A flat gearmotor drives a crank, and this part carries it on the outer side of a T-slot rail. Take the crank's axis as datum, u along the rail and v away from the door.

The gearhead lies flat against the part and has four through holes for M8 bolts on a 73.6 mm square about the axis. Its hollow shaft, 30 mm across, stands out 2 mm, and a cam's 27 mm hub follows it outward. The motor, 90 mm square, stands out on the same side, from u = 57 to 147 and v = -45 to 45. The rail is 38.1 mm deep, with its slot's centre at v = -72.95 and its front face at v = -53.9. It takes M8 screws and T-nuts.

A small switch sits on the outer side, with M3 screws at (34.85, -5.1) and (45.15, 17.1). The crank's link pulls with up to 330 N in any direction square to the axis, 127 mm inboard of the rail's outer side. 60 a year.

The load's 127 mm overhang matters most: 330 N x 127 mm = 42 N m, bending the plate just above the rail. There it is 99 mm wide and 8 mm thick, which gives 40 MPa in 6061-T6.

The 8 mm also gives the gearhead bolts one diameter of thread, so they screw straight into the plate and need no nuts on the outside.

The outline is an L. Its foot runs 185 mm along the rail and takes three M8 screws 70 mm apart, which resist the crank's pull along the rail. The upper part ends at u = 54, 3 mm short of the motor.

A 50 x 66 mm window clears the hollow shaft and the cam's hub. Its edge is 17 mm from the axis on the switch's side, which leaves metal for the M3 threads. Two slots in the foot take out weight. Laser cutting makes the outline, window and slots in one step, and only the threads are left for the mill.

The model, in build123d:

```python
"""Drive plate."""

from build123d import *

BOTH = (-1, 1)
CLEAR = {3: 3.4, 4: 4.5, 5: 5.5, 6: 6.6, 8: 9.0}
RAIL = 38.1
RAIL_Z = RAIL / 2
PLATE_LIFT = 3.2
AXIS_Z = 92
GEAR_SQUARE = 90
BOLT_SQUARE = 73.6
GEAR_BOLTS = [(a * BOLT_SQUARE / 2, b * BOLT_SQUARE / 2) for b in BOTH for a in BOTH]
FOOT_V, FOOT_TOP, FOOT_END, PLATE_BACK = PLATE_LIFT - AXIS_Z, -50, 140, 54
FOOT_HOLES = [(u, RAIL_Z - AXIS_Z) for u in (-15, 55, 125)]
DRIVE_PLATE_T = 8  # one diameter of thread for the gearhead bolts
WINDOW_US, WINDOW_H, RELIEF_L, RELIEF_W = (-33, 17), 66, 46, 17
HOME_AT = (40, 6)
HOME_HOLES = [(-5.15, -11.1), (5.15, 11.1)]
HOME_TAPS = [(HOME_AT[0] + u, HOME_AT[1] + v) for u, v in HOME_HOLES]

edge = GEAR_SQUARE / 2
with BuildPart() as plate:
    with BuildSketch() as outline:
        Polygon((-edge, FOOT_V), (FOOT_END, FOOT_V), (FOOT_END, FOOT_TOP), (PLATE_BACK, FOOT_TOP), (PLATE_BACK, edge), (-edge, edge), align=None)
        fillet(outline.vertices(), 3)
        with Locations((sum(WINDOW_US) / 2, 0)):
            RectangleRounded(WINDOW_US[1] - WINDOW_US[0], WINDOW_H, 14, mode=Mode.SUBTRACT)
        with Locations(*FOOT_HOLES):
            Circle(CLEAR[8] / 2, mode=Mode.SUBTRACT)
        with Locations(*[((a + b) / 2, v) for (a, v), (b, _) in zip(FOOT_HOLES, FOOT_HOLES[1:])]):
            SlotOverall(RELIEF_L, RELIEF_W, mode=Mode.SUBTRACT)
    extrude(amount=DRIVE_PLATE_T)
    with Locations(*GEAR_BOLTS):
        Hole(8 / 2)
    with Locations(*HOME_TAPS):
        Hole(3 / 2)

result = plate.part
```
